- One half of a split fitting that joins a cross brace to a drone's landing leg.
- Datum: the point where both axes cross; x runs up the leg. The fitting splits in the plane of the two axes.
- Leg: 18 mm tube, running through.
- Brace: 16 mm tube at 68 degrees to x, ending 16 mm from the datum.
- Other half: mirrored grooves, with 3.4 mm screw holes at x = 19.0 and -7.8, both 13.9 mm from the leg's axis on the brace's side. M3 x 10 screws come from there through 4.6 mm ears, their heads 5 mm from the split plane.
- A hard landing pulls the brace with up to 320 N.
- It must go on and off with the leg in place.
- Mud, stubble and spray. 1,600 of this half are needed a year.

Because the leg stays put, the joint has to open along its length, and a split through both axes does that. It also suits die casting in A380: each half is an open pair of grooves, which the die forms without slides.

The leg's groove is 34 mm long under a barrel of 23 mm diameter. The brace's groove runs from 16 to 36 mm, with a ledge that stops the tube. This half ends 0.4 mm short of the split plane, so with its partner there is a 0.8 mm gap, and the screws squeeze the tubes before the halves touch.

Two screws are enough because each sits in a crotch between leg and brace, where it presses on both tubes. Their ears end 5 mm from the split plane, which leaves 4.6 mm of metal, and are tapped M3 right through, so dirt can be pushed out. The grip against 320 N is friction alone and has to be tested. Paint protects the casting.

The part in FreeCAD (millimetres):

```python
"""Brace tee."""

import math
import FreeCAD as App
import Part
from FreeCAD import Vector


def sin(angle):
    return math.sin(math.radians(angle))


def cos(angle):
    return math.cos(math.radians(angle))


def tan(angle):
    return math.tan(math.radians(angle))


SIDES = (1, -1)
LEG_D = 18
SKID_D = 16
LEG_SPLAY = 22
LEG_RAKE = 1.2
FITTING_WALL, EAR_D, EAR_H, TEE_SCREW_OFF, TEE_GAP = 2, 7.6, 5, 2.4, 0.8  # the tees are split in halves
BRACE_TEE = dict(run=LEG_D, run_od=23, run_l=34, branch=SKID_D, angle=math.degrees(math.acos(sin(LEG_SPLAY) * cos(LEG_RAKE))), seat=16, reach=36)


def turn_x(profile, angle=0):
    """Revolves a profile of (radius, x) about X, then turns it by angle about Z."""
    points = [Vector(x, r, 0) for r, x in profile]
    face = Part.Face(Part.makePolygon(points + points[:1]))
    solid = face.revolve(Vector(0, 0, 0), Vector(1, 0, 0), 360)
    return solid.rotated(Vector(0, 0, 0), Vector(0, 0, 1), angle)


def slot(start, end, r):
    """The outline of a slot of radius r between two centres."""
    along = (end - start).normalize() * r
    across = Vector(-along.y, along.x, 0)
    return Part.Wire([
        Part.LineSegment(start + across, end + across).toShape(),
        Part.Arc(end + across, end + along, end - across).toShape(),
        Part.LineSegment(end - across, start - across).toShape(),
        Part.Arc(start - across, start - along, start + across).toShape(),
    ])


def socket_core(angle, bore, seat, reach, start):
    """A tube's socket at angle to X, with its lead-in and its stop."""
    r = bore / 2
    return turn_x([(0, start), (r - 2.3, start), (r - 2, seat - 2 / tan(59)), (r, seat), (r, reach - 0.5), (r + 0.5, reach), (0, reach)], angle)


def tee_ears(size):
    """Each ear's root and its screw: one in each crotch, which grips both tubes."""
    y, angle, off = size["run_od"] / 2 + TEE_SCREW_OFF, size["angle"], size["branch"] / 2 + FITTING_WALL + TEE_SCREW_OFF
    screws = [Vector(y / tan(angle) + j * off / sin(angle), y, 0) for j in SIDES]
    return [(screw * 0.7, screw) for screw in screws]


def tee_screws(size):
    return [screw for _, screw in tee_ears(size)]


def tee_grooves(size):
    r, end = size["run"] / 2, size["run_l"] / 2
    run = turn_x([(0, end + 8), (r + 0.5, end + 8), (r + 0.5, end), (r, end - 0.5), (r, 0.5 - end), (r + 0.5, -end), (r + 0.5, -end - 8), (0, -end - 8)])
    return run.fuse(socket_core(size["angle"], size["branch"], size["seat"], size["reach"], 0)).removeSplitter()


def tee_shell(size, side):
    """The upper (1) or lower (-1) half of a split tee, as it is cast."""
    end, r, b = size["run_l"] / 2, size["run_od"] / 2, size["branch"] / 2 + FITTING_WALL
    run = turn_x([(0, end), (size["run"] / 2 + 0.5, end), (r, end - 0.7), (r, 0.7 - end), (size["run"] / 2 + 0.5, -end), (0, -end)])
    branch = turn_x([(0, 0), (b, 0), (b, size["reach"] - 0.5), (size["branch"] / 2 + 0.5, size["reach"]), (0, size["reach"])], size["angle"])
    part = run.fuse(branch).removeSplitter()
    for root, screw in tee_ears(size):
        start = root * 2 - screw  # the slot is centred on the root
        base = slot(start, screw, EAR_D / 2)
        tip = slot(start, screw, EAR_D / 2 - EAR_H * tan(3))
        tip.translate(Vector(0, 0, side * EAR_H))
        part = part.fuse(Part.makeLoft([base, tip], True, True)).removeSplitter()
    part = part.cut(tee_grooves(size))
    other_half = Part.makeBox(100, 100, 20 + TEE_GAP / 2, Vector(-50, -50, min(side * TEE_GAP / 2, -side * 20)))
    return part.cut(other_half).removeSplitter()


def tee(size, side, screw_d):
    part = tee_shell(size, side)
    for screw in tee_screws(size):
        part = part.cut(Part.makeCylinder(screw_d / 2, EAR_H + 0.1, screw, Vector(0, 0, side)))
    return part.removeSplitter()


result = tee(BRACE_TEE, -1, 3)
Part.show(result)
```
